The hollow cast arm of an industrial robot has a round opening in its side, left from casting. It needs a lid.

- The opening is 96 mm across. Round it lies a flat machined seat of 134 mm diameter, sunk 5 mm below a raised rim.
- The seat has three M5 threads, 120° apart, 58 mm from the centre.
- The lid keeps dust, splashes and dropped screws out of a dry room. It carries no load beyond a knock from a tool.
- It should lie below the rim, so that nothing catches its edge.
- It comes off rarely, with a hand tool.
- Yearly need: 1,500.

Nothing here calls for a formed or machined lid: the seat is flat and the load is a knock. A laser-cut disc of 3 mm mild steel, powder coated, is enough for that.

A bare disc would not keep splashes out, though: its three screws stand 100 mm apart, and water would creep under it between them. So it is set on an unbroken 2 mm bead of non-hardening sealant, laid on the 7 mm of seat between the opening and the screw holes, and the screws press the bead flat. The sealant stays soft, so a screwdriver in the gap at the edge still frees the lid. Each time it comes off, the old sealant is wiped away and a fresh bead laid.

At 132 mm diameter it has 1 mm of play all round in the seat, which takes up the coating and lets it drop in without fitting. It overlaps the opening by 18 mm all round. The three 5.5 mm screw holes lie in that overlap, with about 5 mm of metal outside them.

The disc's face ends 2 mm below the rim, so its edge is protected. The screw heads do stand above the rim, by about 3 mm with ordinary cap screws. Sinking them would need a thicker plate and a second operation, for a lid that is seldom touched.

CAD program (CadQuery, mm):

```python
"""Arm cover, drawn where it sits on the arm: the origin is on the arm's shoulder axis, z runs up the arm and y out of the opening. The seat's centre is at (0, 41, 735)."""

import cadquery as cq

CLEARANCE = {3: 3.4, 4: 4.5, 5: 5.5, 6: 6.6, 8: 9, 10: 11, 12: 13.5, 16: 17.5, 20: 22}

COVER_T = 3
ARM_COVER_D = 132
ARM_COVER_Y = 41
ARM_COVER_Z = 735

# Set on an unbroken 2 mm bead of non-hardening sealant, between the opening and the screws; the bead is not drawn
cover = (
    cq.Workplane("XZ", origin=(0, ARM_COVER_Y, ARM_COVER_Z))
    .circle(ARM_COVER_D / 2)
    .polarArray(58, 90, 360, 3)
    .circle(CLEARANCE[5] / 2)
    .extrude(-COVER_T)
)

result = cover
```
